- Holds the grain above a hand mill and lets it slide down into the throat.
- Datum: the throat's shoulder, 77.5 mm across and 188 mm above the table. A spigot 74.5 mm in diameter and 12 mm high stands on it, with a 66 mm bore.
- Two 3 mm grooved pins enter the spigot from opposite sides, 6 mm above the shoulder.
- Must hold 0.9 litre and have a mouth of at least 100 mm, for pouring from a jug.
- Room: nothing higher than 212 mm above the shoulder. The crank passes 76 mm from the throat's axis.
- The whole mill may weigh 4 kg, and the other parts take about 3.3 kg.
- Gets knocked, gripped by the rim and washed; touches food.
- 5,000 a year.

The mass left for this part rules out a casting: 45,000 mm² of cone and collar would weigh 1.3 kg in 4 mm iron. In 0.6 mm DC01 sheet it weighs 0.2 kg.

A plain cone can be rolled from a flat sector and welded along one seam, with no deep-drawing tools. It widens from 75 to 116 mm inside and holds 1.0 litre. The wall leans only 8° from upright, so grain slides down it.

The bottom 13 mm is a straight collar, sized on a mandrel to 75 mm, which leaves 0.5 mm on the spigot's diameter. Its two 3.3 mm holes let the pins pass into the spigot. The rim is curled outward through 270° at a 1.5 mm radius; this hides the cut edge from hands and stiffens the mouth. The rim stands 153 mm above the shoulder and is 122 mm across outside, clear of the crank. Lead-free tin covers it all over, seam included.

The model, in OpenSCAD:

```openscad
// Hopper.

$fn = 96;

COLLAR_D = 75;
COLLAR_H = 13;
HOPPER_H = 153.5;
MOUTH_D = 116;
CURL_R = 1.5;
BEND_R = 10;
SHEET = 0.6;
CURL_ANGLE = 270;
DRIVE_PIN_L = 6;
DRIVE_PIN_HOLE = 3.3;
DRIVE_PIN_UP = 6;
DRIVE_PIN_ANGLES = [155, 335];  // the second, opposite the first

// The point [r, z] at an angle in degrees on an arc about center.
function on_arc(center, radius, angle) =
    center + radius * [cos(angle), sin(angle)];

// The points of an arc about center, from one angle to another.
function arc(center, radius, from, to) =
    let (steps = max(4, ceil(abs(to - from) / 10)))
    [for (i = [0:steps]) on_arc(center, radius, from + (to - from) * i / steps)];

// The hopper's sheet in [r, z], from the collar's edge to the end of the curled rim.
module hopper_profile() {
    lean = atan2(MOUTH_D - COLLAR_D, 2 * (HOPPER_H - CURL_R - COLLAR_H));
    rim = [MOUTH_D / 2, HOPPER_H - CURL_R];
    bend = [COLLAR_D / 2 + BEND_R, COLLAR_H - BEND_R * tan(lean / 2)];
    wall = 180 - lean;  // square to the leaning wall
    curl = on_arc(rim, CURL_R, wall - 180);
    curl_end = wall - CURL_ANGLE;
    bend_out = BEND_R - SHEET;
    curl_in = CURL_R - SHEET;
    polygon(concat(
        [[COLLAR_D / 2, 0]],
        arc(bend, BEND_R, 180, wall),
        arc(curl, CURL_R, wall, curl_end),
        arc(curl, curl_in, curl_end, wall),
        arc(bend, bend_out, wall, 180),
        [[COLLAR_D / 2 + SHEET, 0]]
    ));
}

module drive_pin_hole() {
    translate([COLLAR_D / 2 + SHEET, 0, DRIVE_PIN_UP])
        rotate([0, 90, 0])
            cylinder(h = 2 * DRIVE_PIN_L, d = DRIVE_PIN_HOLE, center = true);
}

module hopper() {
    difference() {
        rotate_extrude($fn = 192) hopper_profile();
        for (angle = DRIVE_PIN_ANGLES)
            rotate([0, 0, angle]) drive_pin_hole();
    }
}

hopper();
```
